Two wheel drives in a window cleaning robot each need a lid that also bears the upper ends of shaft and pinion pin. Datum: output shaft x = y = 0, glass z = 0; mm.
- Housing: rim at z 43.5. Locating pegs, Ø2.5 over four crush ribs 0.15 high, at (−22.5, −10.5) and (46, 21.5).
- Screws 2.9 at (48.5, 9), (−5.2, 26.5), (−15.5, −22.1), into posts below.
- Bush Ø12 round the shaft, z 42.5 to 48.5, with its Ø16 flange underneath. It carries about 50 N sideways and 9 N upward.
- Pin Ø4 at (18.3, 19.1), ending at z 46.3, about 60 N sideways; the pinion's end face is at z 42.2.
- The motor's plate, 15 wide, y 0 to 2, rises past the lid at x 38, with a screw head behind it.
- A ball bearing in the housing, top at z 43.5, must not lift out.
- Greased inside, damp outside. 120,000 a year.

Sideways loads of 50 to 60 N on two bearings ask for a stiff lid with exact holes: glass-filled nylon, injection moulded, 1.8 mm thick.

A 16 mm boss gives the bush just over 5 mm of seat, bored 0.09 mm under size for a press fit. The upward 9 N pushes the bush's flange against this boss, so it can't work loose. The pin has a blind boss with 0.02 mm of play, which slips over it at assembly. The boss hangs down to 0.2 mm above the pinion and so limits its lift.

One peg enters a round hole, the other a slot 0.4 mm longer that points at the first. The pin locates the lid too, 50 mm from the first peg: if the two mouldings' shrinkage differs by 0.1%, that makes 0.05 mm there, more than the pin's play. The pegs' crush ribs give by that much, so the lid doesn't bind.

The outline is notched round the motor's plate and its upper screw. Elsewhere it follows the housing and lies over the bearing's slot.

CAD program (FreeCAD, mm):

```python
"""Gear cap."""

import math
import FreeCAD as App
import Part
from FreeCAD import Vector

WALL = 2  # outer mouldings
INNER_WALL = 1.8  # hidden mouldings
DRAFT = 1
PLAY = 0.2  # between mouldings that go into each other
LARGE = dict(d=2.9, head=5.5, high=2.4, pilot=2.3, clear=3.2, boss=6)
MESH_PLAY = 0.05
END_PLAY = 0.2
WORM_MODULE = 0.8
WORM_TEETH = 40
WORM_PITCH_D = 7
LEAD_ANGLE = math.degrees(math.asin(WORM_MODULE / WORM_PITCH_D))
LEAD = math.pi * WORM_MODULE / math.cos(math.radians(LEAD_ANGLE))
WORM_WHEEL_R = WORM_TEETH * LEAD / math.tau  # pitch radius
SPUR_MODULE = 1
PINION_TEETH = 12
PINION_SHIFT = 0.4
GEAR_TEETH = 40
SPUR_CENTRES = SPUR_MODULE * ((PINION_TEETH + GEAR_TEETH) / 2 + PINION_SHIFT) + MESH_PLAY
WORM_X, WORM_Z = 38, 38.5  # the motor's axis; its face lies on y = 0
PIN_X = WORM_X - WORM_PITCH_D / 2 - WORM_WHEEL_R - MESH_PLAY
PIN_Y = math.sqrt(SPUR_CENTRES**2 - PIN_X**2)
PIN_D = 4
PIN_L = 24
PIN_Z = 22.3
PIN_BOSS_D = 7.6
WORM_MESH = 11.5
BEARING_Y = PIN_Y + WORM_MESH
BEARING_D = 10
BEARING_W = 4
PINION_Z = 26.5
PINION_L = 15.7
BUSH_D = 12
BUSH_L = 8
BUSH_FLANGE_D = 16
BUSH_FLANGE_T = 2
BUSH_GRIP = 0.09  # on the diameter, for the press fit
UPPER_BUSH_Z = 42.5
CASE_R = 21.7
CASE_PIN_R = 17.6
CASE_TOP = WORM_Z + BEARING_D / 2
EAR_R, EAR_ANGLES, MOTOR_EAR = 27, (101, 235), (48.5, 9)
CAP_PEGS = [(-22.5, -10.5), (46, 21.5)]
CAP_PEG_D = 2.5
PIN_PLAY = 0.02
MOTOR_PLATE_W = 15


def lean(height, angle):
    return abs(height) * math.tan(math.radians(angle))


def polar(r, angle, y=0):
    return r * math.cos(math.radians(angle)), y + r * math.sin(math.radians(angle))


def peg(d, z0, z1, angle, place=(0, 0)):
    """A round boss or hole of diameter d at z0, which narrows toward z1 (widens, if the angle is negative)."""
    base = Vector(place[0], place[1], min(z0, z1))
    if not angle:
        return Part.makeCylinder(d / 2, abs(z1 - z0), base)
    ends = (d / 2, d / 2 - lean(z1 - z0, angle))[:: 1 if z1 > z0 else -1]
    return Part.makeCone(ends[0], ends[1], abs(z1 - z0), base)


def disc(r, place=(0, 0)):
    """A round piece, as thick as the plate."""
    return Part.makeCylinder(r, INNER_WALL, Vector(place[0], place[1], CASE_TOP))


def block(width, depth, place, r=0):
    """A rectangular piece about its place, as thick as the plate, with its two corners toward +y rounded by r."""
    x, y = place
    shape = Part.makeBox(width, depth, INNER_WALL, Vector(x - width / 2, y - depth / 2, CASE_TOP))
    if r:
        corners = [e for e in shape.Edges if e.BoundBox.ZLength > INNER_WALL / 2 and e.CenterOfMass.y > y]
        shape = shape.makeFillet(r, corners)
    return shape


def slot(x0, x1, d, place, angle):
    """A slot-shaped piece, as thick as the plate, with end centres x0 and x1 from its place along the angle."""
    r = d / 2
    a, b, c, e = Vector(x0, -r, 0), Vector(x1, -r, 0), Vector(x1, r, 0), Vector(x0, r, 0)
    wire = Part.Wire([
        Part.LineSegment(a, b).toShape(),
        Part.Arc(b, Vector(x1 + r, 0, 0), c).toShape(),
        Part.LineSegment(c, e).toShape(),
        Part.Arc(e, Vector(x0 - r, 0, 0), a).toShape(),
    ])
    shape = Part.Face(wire).extrude(Vector(0, 0, INNER_WALL))
    shape.Placement = App.Placement(Vector(place[0], place[1], CASE_TOP), App.Rotation(Vector(0, 0, 1), angle))
    return shape


CASE_EARS = [(MOTOR_EAR, 0), *[(polar(EAR_R, angle), angle) for angle in EAR_ANGLES]]  # place, and the way it stands out
EARS = [place for place, _ in CASE_EARS]
PIN = (PIN_X, PIN_Y)
PEG_ANGLE = math.degrees(math.atan2(CAP_PEGS[1][1] - CAP_PEGS[0][1], CAP_PEGS[1][0] - CAP_PEGS[0][0]))


def case_outline(t):
    """The gear housing in plan, t outside its inner face: a round for each gear, a bay for the worm, and outside a block for its bearing."""
    x1, y0, y1 = WORM_X + BEARING_D / 2 + t, WALL - 0.1 - t, BEARING_Y - INNER_WALL + t
    pin_round = disc(CASE_PIN_R + t, PIN).cut(block(2 * CASE_PIN_R, 2 * WALL, (PIN_X, y0 - WALL)))
    return [
        pin_round,
        disc(CASE_R + t),
        block(x1 - PIN_X, y1 - y0, ((PIN_X + x1) / 2, (y0 + y1) / 2)),
        block(BEARING_D + 2 * t, 3 * BEARING_W + 2 * t, (WORM_X, BEARING_Y - BEARING_W / 2), t + 1.7),
    ]


def with_ears(t):
    pieces = case_outline(t)
    pieces += [slot(-5, 0, LARGE["boss"] + 1, place, angle) for place, angle in CASE_EARS]
    pieces += [disc(CAP_PEG_D / 2 + INNER_WALL, place) for place in CAP_PEGS]
    plate = pieces[0].multiFuse(pieces[1:]).removeSplitter()
    for place in EARS:
        plate = plate.cut(disc(LARGE["clear"] / 2, place))
    return plate


top, pin_top = UPPER_BUSH_Z + BUSH_L - BUSH_FLANGE_T, PIN_Z + PIN_L + 0.3
over_pinion = PINION_Z + PINION_L + END_PLAY

cap = with_ears(INNER_WALL)
# clears the motor's plate and its upper screw
cap = cap.cut(block(MOTOR_PLATE_W + 2 * PLAY, 6, (WORM_X, WALL + PLAY - 3)))
cap = cap.cut(block(6.4, 6, (WORM_X, WALL), 1))
cap = cap.cut(disc(CAP_PEG_D / 2, CAP_PEGS[0]))
cap = cap.cut(slot(-PLAY, PLAY, CAP_PEG_D, CAP_PEGS[1], PEG_ANGLE))

cap = cap.multiFuse([
    peg(BUSH_FLANGE_D, CASE_TOP, UPPER_BUSH_Z, DRAFT),
    peg(BUSH_FLANGE_D, CASE_TOP + INNER_WALL, top, DRAFT),
    peg(PIN_BOSS_D, CASE_TOP, over_pinion, DRAFT, PIN),
    peg(PIN_BOSS_D, CASE_TOP + INNER_WALL, pin_top + 1.2, DRAFT, PIN),
]).removeSplitter()

for hole in (
    peg(BUSH_D - BUSH_GRIP, UPPER_BUSH_Z, top, 0),
    peg(BUSH_D + 0.8, UPPER_BUSH_Z, UPPER_BUSH_Z + 0.5, 45),
    peg(PIN_D + PIN_PLAY, over_pinion, pin_top, 0, PIN),
    peg(PIN_D + 0.8, over_pinion, over_pinion + 0.5, 45, PIN),
):
    cap = cap.cut(hole)

result = cap.removeSplitter()
Part.show(result)
```
